The fixed end of a small linear actuator, which lowers a gas chamber from a boat, needs a mount on a flat aluminium bar 50 mm wide and 3 mm thick. The actuator turns on a pin with an M5 stud whose shoulder seats on an upright face, 30 mm above the bar; the centre of its eye lies 12 mm out from that face. Measured from the pin, the bar ends 14 mm aft, and the edge of the deck opening through which the mount rises is 17 mm ahead. The actuator pushes or pulls with up to 200 N, about 40° below level toward aft, in constant spray. Four are needed a year.

An upright face on a flat base is an angle, so I saw 26 mm off a 40 × 40 × 3 mm aluminium 6061-T6 section, drill it and anodise it. The length leaves 1 mm to the bar's after edge and 4 mm to the opening's edge.

The stud's hole is 5.1 mm, close enough to locate the pin. Two 4.5 mm holes for M4 screws lie in the base, 15.8 and 31.8 mm from the upright's outer face.

Of the 200 N, about 153 N act level and 129 N upright. The level part, 30 mm up, tips the anchor over its 13 mm half length with about 350 N, shared by two M4 screws. When the upright part pulls up, it acts 27.8 mm from the nearer screw and bends the base there with 3.6 N m. The 21.5 mm of width left beside the hole then see about 110 MPa in bending. Twist from the level part can raise that to some 170 MPa, against the alloy's yield of about 240 MPa.

CAD program (CadQuery, mm):

```python
"""Actuator anchor."""

import cadquery as cq

PLATE = 4
LEDGE_Z = 592
FLAT_T = 3
RAIL_Z = LEDGE_Z - PLATE
BAR_Z = RAIL_Z - FLAT_T
CHEEK_Y = 135
END_PLAY = 0.2
BUSH_FLANGE = 1
LINK_Y = CHEEK_Y - BUSH_FLANGE - END_PLAY  # the upright's outer face, measured like the screws from the boat's middle
ANCHOR = 40
ANCHOR_L = 26
ANCHOR_Z = 615
ANCHOR_SCREWS = (102, 118)
CLEAR_4 = 4.5
SNUG_5 = 5.1


def angle_bar(leg, first, last, flange_holes, web_holes=()):
    """Equal angle along x with its heel on the axis: the flange runs toward +y, the web toward +z. Holes are (x, distance from the heel, diameter)."""
    bar = (
        cq.Workplane("YZ", origin=(first, 0, 0))
        .polyline([(0, 0), (leg, 0), (leg, FLAT_T), (FLAT_T, FLAT_T), (FLAT_T, leg), (0, leg)])
        .close()
        .extrude(last - first)
    )
    for x, y, d in flange_holes:
        bar = bar.cut(cq.Workplane("XY").center(x, y).circle(d / 2).extrude(FLAT_T))
    for x, z, d in web_holes:
        bar = bar.cut(cq.Workplane("XZ").center(x, z).circle(d / 2).extrude(-FLAT_T))
    return bar


ANCHOR_SIZES = (ANCHOR, -ANCHOR_L / 2, ANCHOR_L / 2, [(0, LINK_Y - y, CLEAR_4) for y in ANCHOR_SCREWS], [(0, ANCHOR_Z - BAR_Z, SNUG_5)])

result = angle_bar(*ANCHOR_SIZES)
```
